A carriage chained to a steel pipe rolls round it on four wheels, so 800 are needed a year; each turns on a sealed double-row bearing, 25 × 47 × 16 mm, whose axis must be 38 mm above the pipe's surface. On the smallest pipe, 153 mm in diameter, the chain and the machine's weight press each wheel down with about 10.6 kN. The bearing's inner ring is clamped on a fixed pin with its inboard face 4 mm from the frame's side, the outer ring must be held both ways in the wheel, and the wheel has to stay clear of the frame while running in chips, rain and coolant.

The axis height sets the diameter at 76 mm. The load sets the material. With a 20 mm tread, 18 mm flat between its chamfers, 10.6 kN is 589 N/mm, and the contact pressure on a 153 mm pipe is about 920 MPa. Soft steel would be past its limit, so the wheel is turned from C45, hardened and ground.

The outer ring turns under load, so its seat is tight: 46.99 mm for a 47 mm ring. A 2 mm lip with a 40 mm bore stops the ring on the inboard side. With the bearing placed 4 mm out, this lip keeps the wheel 2 mm off the frame.

On the outboard side a 49.5 mm groove takes a 47 mm circlip. The tread ends just past that groove, so a low hub, 56 mm across and 2 mm high, puts 2.15 mm of metal behind the clip without widening the tread.

The model, in build123d:

```python
"""Wheel. z = 0 is its inboard face, 2 mm out from the frame's side; z points outboard."""

import math
from dataclasses import dataclass
from build123d import *

PX = (1, 0, 0)
PY = (0, 1, 0)
PZ = (0, 0, 1)
SEAT = 0.01
LEAD_IN = 0.5


@dataclass
class Turned:
    """A turned outline. outer, inner: (diameter, up to z) from z = start; grooves outside and recesses inside: (diameter, from z, to z)."""
    outer: list
    inner: list = ()
    grooves: list = ()
    start: float = 0
    edge: float = LEAD_IN
    recesses: list = ()

    @property
    def end(self):
        return self.outer[-1][1]

    @property
    def widest(self):
        return max(d for d, _ in self.outer)

    def corners(self):
        """(r, z) round the half section, every outside corner chamfered."""
        def stairs(steps):
            lows = [self.start, *(z for _, z in steps)]
            return [(d / 2, z) for (d, high), low in zip(steps, lows) for z in (low, high)]
        sharp = stairs(self.outer) + stairs(self.inner or [(0, self.end)])[::-1]
        points = []
        for k, here in enumerate(sharp):
            a, p, b = Vector(sharp[k - 1]), Vector(here), Vector(sharp[(k + 1) % len(sharp)])
            short = min((a - p).length, (b - p).length)
            size = short if short < 1 else min(self.edge, short / 2.5)
            if here[0] > 0 and size > 0.1 and (p - a).cross(b - p).Z > 0:
                points += [p + (a - p).normalized() * size, p + (b - p).normalized() * size]
            else:
                points.append(p)
        return list(dict.fromkeys((round(p.X, 4), round(p.Y, 4)) for p in points))

    def sketch(self):
        with BuildSketch(Plane.XZ) as half:
            Polygon(*self.corners(), align=None)
            for cuts, side in ((self.grooves, Align.MIN), (self.recesses, Align.MAX)):
                for d, low, high in cuts:
                    with Locations((d / 2, low)):
                        Rectangle(self.widest / 2, high - low, align=(side, Align.MIN), mode=Mode.SUBTRACT)
        return half.sketch


PIPE_D = 660
PIPE_Z = 800
WHEEL_D, AXLE_DROP = 76, 22
STATIONS = (100, 164, 254)  # axle places each side of the middle, for small, middle and large pipe
AXLE_Y = STATIONS[1]
PIPE_DROP = AXLE_DROP + math.sqrt(((PIPE_D + WHEEL_D) / 2) ** 2 - AXLE_Y ** 2)
FRAME_Z = PIPE_Z + PIPE_DROP
WHEEL_BEARING = (25, 47, 16)  # 3005, two rows of balls: small pipe wedges the wheels apart
WHEEL = Turned([(WHEEL_D, 20), (56, 22)], [(40, 2), (WHEEL_BEARING[1] - SEAT, 22)], recesses=[(49.5, 18, 19.85)], edge=1)  # a low hub backs the DIN 472 groove


def seat(origin, z_dir=PZ, x_dir=None):
    """A place: z along z_dir; x along x_dir, or else along X, or along Y where z_dir is along X."""
    return Location(Plane(origin, x_dir or (PY if z_dir[0] else PX), z_dir))


FRAME = Pos(0, 0, FRAME_Z) * Rot(0, 0, 90)
side = lambda x: FRAME * seat((x, 0, 0), PX)
outline = WHEEL

with BuildPart() as piece:
    revolve(outline.sketch(), Axis.Z)

result = piece.part
```
